In a hand-operated isolator, a flat slide passes a crank's motion to the contact carrier, which must move 20 mm along x. Distances count from the shaft's axis, with the switch off. The crank's 8 mm pin swings on a radius of 34 mm from 120 to 60 degrees. The carrier's horn, 16 x 12 mm, stands at x -56 to -40. The shaft's hub is 19.8 mm across. A fixed bar, 62 mm wide across the motion, has a rubber pad on each side and fills x 70 to 102; the pads, 56 mm wide, end the travel both ways. The slide runs in grease in a 6 mm space, between lugs 76 mm apart. A spring throws it onto a pad with a peak of 3.7 kN, then holds it there with 360 N. Should a pad fail, it must stop within 2.5 mm. The yearly need is 150.

The pin moves 34 mm along x and the carrier only 20, so the slide must let 14 mm go by. An open notch 22 mm wide does this for the 8 mm pin.

Three windows do the rest. One holds the horn. A slot 20.2 mm high runs on the hub, and leaves 2.2 mm beyond each end of the travel as a stop if a pad fails. A window of 52 x 62.4 mm runs on the fixed bar and meets a pad at either end. Hub and bar, each with 0.2 mm a side, keep the slide straight. It is 74 mm wide, to pass the lugs with 1 mm a side.

The pad's blow sets the material. Taken as simply supported on the window's side walls, 68 mm apart, the 12 mm end wall of the large window sees about 310 MPa, more than mild steel bears. Wear plate of 450 HB has plenty in hand and resists the pin. It is 5 mm thick, laser cut with corners rounded to 2 or 2.5 mm, deburred, and phosphated to hold the grease.

The model, in build123d:

```python
"""Drive fork. A greased slide between shell and toggle plate, guided on the hub and on the buffer bar. Its notch takes the drive pin, and its window ends on the pads."""

import math
from build123d import *

PLAY = 0.2  # a side, on printed and cut fits
THROW = 20
CARRIER_T = 12
HORN_X = (-56, -40)
CRANK_R = 34
CRANK_PIN = 8
CRANK_TURN = 60
FORK_X, FORK_W, FORK_NECK, FORK_T, FORK_END, FORK_NOTCH_Y = (-63, 114), 74, 36, 5, 12, 23  # from the shaft
BUFFER_X = 86
BUFFER_BAR = (16, 62)
BUFFER_PAD = (8, 56)
OVERRUN = 2.2  # should a pad fail, the fork stops on the hub before the knives meet a wall
HUB_JOURNAL = 20
CUT = Mode.SUBTRACT


def polar(r, degrees):
    return r * math.cos(math.radians(degrees)), r * math.sin(math.radians(degrees))


DRIVE_PIN_AT = polar(CRANK_R, 90 + CRANK_TURN / 2)

(left, right), edge, neck = FORK_X, FORK_W / 2, FORK_NECK / 2
pin, pads = CRANK_PIN / 2 - DRIVE_PIN_AT[0], BUFFER_BAR[0] + 2 * BUFFER_PAD[0]
shoulder = BUFFER_X - pads / 2 - THROW - FORK_END
with BuildPart() as part:
    with BuildSketch() as outline:
        Polygon((left, -neck), (shoulder - edge + neck, -neck), (shoulder, -edge), (right, -edge), (right, edge), (pin - THROW, edge), (pin - THROW, FORK_NOTCH_Y),
                (-pin, FORK_NOTCH_Y), (-pin, edge), (-pin - FORK_END, edge), (left, neck), align=None)
        fillet(outline.vertices(), FORK_T / 2)
        with Locations((BUFFER_X - THROW / 2, 0)):
            RectangleRounded(pads + THROW, BUFFER_BAR[1] + 2 * PLAY, FORK_T / 2, mode=CUT)
        with Locations((-THROW / 2, 0)):
            SlotOverall(HUB_JOURNAL - PLAY + THROW + 2 * OVERRUN, HUB_JOURNAL + PLAY, mode=CUT)
        with Locations((sum(HORN_X) / 2, 0)):
            RectangleRounded(HORN_X[1] - HORN_X[0] + PLAY, CARRIER_T + FORK_T, 2, mode=CUT)
    extrude(amount=FORK_T / 2, both=True)

result = part.part
```
